This part joins the turning waist shaft of a show figure to the two cheeks and the rear arm that carry its trunk; heights are measured down from the trunk's bow axis. The shaft is 25 mm in diameter from a 33 mm shoulder at 64 mm down to its end at 33 mm, with an 8 mm cross hole running fore and aft at 52 mm; the cheeks' inner faces stand 64 mm apart, with 9 mm holes 16 mm fore and aft at 41 mm, and the arm's front face lies 25 mm behind the axis, with 9 mm holes 22 mm to each side at 55 mm. It passes on 13 N m of turning and up to 50 N m of bow or lean, must stay clear of a joint that sweeps 17 mm round the bow axis, and is needed 12 times a year.

Three neighbours bolt on from three sides round a shaft, which suits a plain block milled from 6061 aluminium. It measures 50 x 64 x 32 mm, sits on the shaft's shoulder and stops 32 mm below the bow axis.

The 25 mm bore is reamed over the full height, because it takes the bending. The shaft fills 31 mm of it, and a moment of 50 N m acting over two thirds of that makes a couple of 2.4 kN. Spread over 15.5 x 25 mm, that is 6.2 MPa on average and 12.5 MPa at the ends, which is little for 6061. A pin through the 8 mm cross hole carries the turning: 13 / 0.025 = 0.52 kN at each side of the shaft.

The cheeks and the arm take M8 screws in blind threads 16 and 17 mm deep. The two sets lie 14 mm apart in height, so they pass with 6 mm between them, and each stays at least 5 mm from the bore.

The part in CadQuery (millimetres):

```python
"""Yoke block."""

import cadquery as cq

PITCH = {2: 0.4, 3: 0.5, 4: 0.7, 5: 0.8, 6: 1, 8: 1.25, 10: 1.5}
LEAD_IN = 0.4
WAIST_D = 25
YOKE = (50, 64, 32)
YOKE_TOP = -32
YOKE_LOW = YOKE_TOP - YOKE[2]
CHEEK_SCREWS, SIDE_ARM_SCREWS, YOKE_PIN_Z = [(-16, -41), (16, -41)], [(-22, -55), (22, -55)], -52


def tap(plane, spots, m, depth):
    """Blind threads, drilled three pitches deeper."""
    core = round(m - PITCH[m], 1)
    deep = depth + 3 * PITCH[m]
    tool = (
        cq.Workplane("XZ")
        .polyline([
            (0, 0),
            (m / 2, 0),
            (m / 2, depth),
            (core / 2, depth),
            (core / 2, deep),
            (0, deep + 0.3 * core),
        ])
        .close()
        .revolve(360, (0, 0, 0), (0, 1, 0))
        .val()
    )
    return cq.Workplane(plane).pushPoints(spots).eachpoint(lambda loc: tool.moved(loc), True)


yoke = (
    cq.Workplane("XY", origin=(0, 0, YOKE_LOW))
    .box(*YOKE, centered=(True, True, False))
    .faces(">Z").workplane(origin=(0, 0, 0))
    .hole(WAIST_D)
    .faces("<Z or >Z").edges("%CIRCLE").chamfer(LEAD_IN)
    .faces(">X").workplane(origin=(0, 0, YOKE_PIN_Z))
    .hole(8)
    .faces("<X or >X").edges("%CIRCLE").chamfer(LEAD_IN)
)

for s in (1, -1):
    cheek = cq.Plane(origin=(0, s * YOKE[1] / 2, 0), xDir=(s, 0, 0), normal=(0, -s, 0))
    yoke = yoke.cut(tap(cheek, CHEEK_SCREWS, 8, 16))

side = cq.Plane(origin=(-YOKE[0] / 2, 0, 0), xDir=(0, 1, 0), normal=(1, 0, 0))
yoke = yoke.cut(tap(side, SIDE_ARM_SCREWS, 8, 17))

result = yoke
```
